Friction lining for the parking brake of an excavator's travel motor. The brake runs in oil and holds the machine at standstill; it is not used to slow it.

- Each lining is bonded to one face of a steel disc. The disc is 182 mm across, and its inner tooth spaces reach out to 160.8 mm.
- It presses on a flat steel ring, 163 to 182 mm across.
- Disc and two linings together may be 3.6 mm thick; the disc takes 2 mm.
- Springs clamp the pack of ten linings with 7.3 kN when new and 4.9 kN at the wear limit. The motor must be held with at least 403 N m, at a friction coefficient of 0.1.
- Oil must escape from between the faces as the brake closes.
- The ten linings together may wear by 3.5 mm before they are renewed.
- Temperature -20 to 90 °C.
- Ten in each motor, so 30,000 a year.

The thickness is what the disc leaves: (3.6 - 2) / 2 = 0.8 mm. Wear of 3.5 mm over ten linings takes 0.35 mm from each, so 0.45 mm is left at renewal.

The ring is 164 to 181 mm across. It stays 1.6 mm outside the disc's tooth spaces and 0.5 mm inside its rim, so the bond is supported everywhere. Its mean radius is 86 mm, and ten faces hold 0.1 x 7,300 N x 10 x 0.086 m = 630 N m when new. At the wear limit 4.9 kN still gives about 420 N m, above the 403 asked. The faces press with about 7,300 N / 4,440 mm² = 1.6 MPa.

Twelve slots, 3 mm wide, run 5 mm outward from the inner edge and let the oil out from under the lining. They stop 3.5 mm short of the rim. Slots right across would cut the ring into twelve loose pieces, each to be placed and bonded by itself.

The material is resin-bonded friction paper, a phenolic laminate, cut by laser from flat sheet.

CAD program (build123d, mm):

```python
"""Brake lining. Its slots let the oil out from under it."""

from build123d import *

LINING_T = 0.8
DISC_R = 91
PLATE_BORE_R = 81.5
OIL_SLOTS = 12
OIL_SLOT_W = 3
OIL_SLOT_L = 5

bore = PLATE_BORE_R + 0.5
with BuildPart() as lining:
    with BuildSketch():
        Circle(DISC_R - 0.5)
        Circle(bore, mode=Mode.SUBTRACT)
        with PolarLocations(bore, OIL_SLOTS, 180 / OIL_SLOTS):
            SlotOverall(2 * OIL_SLOT_L, OIL_SLOT_W, mode=Mode.SUBTRACT)
    extrude(amount=LINING_T)

result = lining.part
```
